This part joins a drone's arm to its body. Stations are mm from the motor's axis; heights are from the bottom plate's top face.

The arm's beam is 30 wide, at heights 0 to 10, and runs right through. Above it a 30 mm strip, at 18 to 21 and joined to the beam by two glued rails, ends at station 296 and has a 10.1 mm hole at 266. Two M5 bolts at 318 and 348 clamp everything between the bottom plate and a second plate at height 24. An 8 mm post stands at 360. Three motor leads, 4.5 mm thick, run above the beam and must pass the bolts.

A cover will be fitted over the part's outer end, with an M4 screw from above at 266. The motor lifts with 80 N, which is 25 N m at the outer bolt. The arm must sit centred while it is glued. 1,600 a year, outdoors.

The strip stops short of the bolts, so something must take its force on to the plates. I use a channel over the arm, milled from 6061-T6, from station 250 to 355.5, just short of the post.

It is bonded to the last 46 mm of strip and to the beam's sides. At the block's outer end the motor's lift makes 80 × 0.25 = 20 N m. With strip and beam as a couple 14.5 mm apart, that is 1.4 kN. Over about 1,300 mm² that is 1.1 MPa in the adhesive. A 10 mm boss also keys into the strip's hole, and is tapped M4 for the cover.

Two 10 mm posts stand on the beam round the bolts. Without them the bolts would bend the roof in. Beside each post 10 mm stays free, enough for two leads on one side and one on the other.

The walls are 2.4 mm and the roof 2.9 mm. An M3 set screw in each wall centres the arm while the adhesive cures. A window opens the roof between the posts.

CAD program (FreeCAD, mm):

```python
"""Root block. A channel bonded on the strip and the beam's sides. A boss keys it to the strip, and two posts bear on the beam with the phase leads beside them. x = 0 lies at station 250."""

import FreeCAD as App
import Part
from FreeCAD import Vector

FIT = 0.1
BLOCK_H = 24
ARM_W, BEAM_T, ARM_H = 30, 10, 21
STRIP_T = 3
BLOCK_AT, BLOCK_TO, BLOCK_W, BLOCK_LIFT, BLOCK_EDGE, POST_D = 250, 355.5, 35, 0.5, 1, 10
BLOCK_WINDOW, BLOCK_WINDOW_W = (325, 341), 26  # under the second plate
BLOCK_WINDOW_R = 6
COLLAR_SCREW_AT = 266
SET_SCREW_AT, SET_SCREW_D = 286, 3  # they centre the block while its adhesive cures
ROOT_BOLTS, ROOT_HOLE = (318, 348), 5.1  # M5 in close holes


def holes(points, diameter, depth):
    return [Part.makeCylinder(diameter / 2, depth, Vector(x, y, 0)) for x, y in points]


def block_window():
    start, end = BLOCK_WINDOW
    window = Part.makeBox(end - start, BLOCK_WINDOW_W, BLOCK_H, Vector(start - BLOCK_AT, -BLOCK_WINDOW_W / 2, 0))
    corners = [e for e in window.Edges if e.BoundBox.ZLength > 1]
    return window.makeFillet(BLOCK_WINDOW_R, corners)


length = BLOCK_TO - BLOCK_AT
boss, posts = (COLLAR_SCREW_AT - BLOCK_AT, 0), [(s - BLOCK_AT, 0) for s in ROOT_BOLTS]

root = Part.makeBox(length, BLOCK_W, BLOCK_H - BLOCK_LIFT, Vector(0, -BLOCK_W / 2, BLOCK_LIFT))
top_edges = [e for e in root.Edges if e.CenterOfMass.z > BLOCK_H - 0.01]
root = root.makeChamfer(BLOCK_EDGE, top_edges)

channel_w = ARM_W + 2 * FIT
root = root.cut(Part.makeBox(length, channel_w, ARM_H + FIT, Vector(0, -channel_w / 2, 0)))

feet = []
for places, foot in (([boss], ARM_H - STRIP_T), (posts, BEAM_T)):
    for x, y in places:
        feet.append(Part.makeCylinder(POST_D / 2, ARM_H + FIT - foot, Vector(x, y, foot)))
root = root.multiFuse(feet).removeSplitter()

root = root.cut(block_window())
for hole in holes([boss], 4, BLOCK_H) + holes(posts, ROOT_HOLE, BLOCK_H):
    root = root.cut(hole)
root = root.cut(
    Part.makeCylinder(
        SET_SCREW_D / 2, BLOCK_W, Vector(SET_SCREW_AT - BLOCK_AT, -BLOCK_W / 2, BEAM_T / 2), Vector(0, 1, 0)
    )
)

result = root.removeSplitter()
Part.show(result)
```
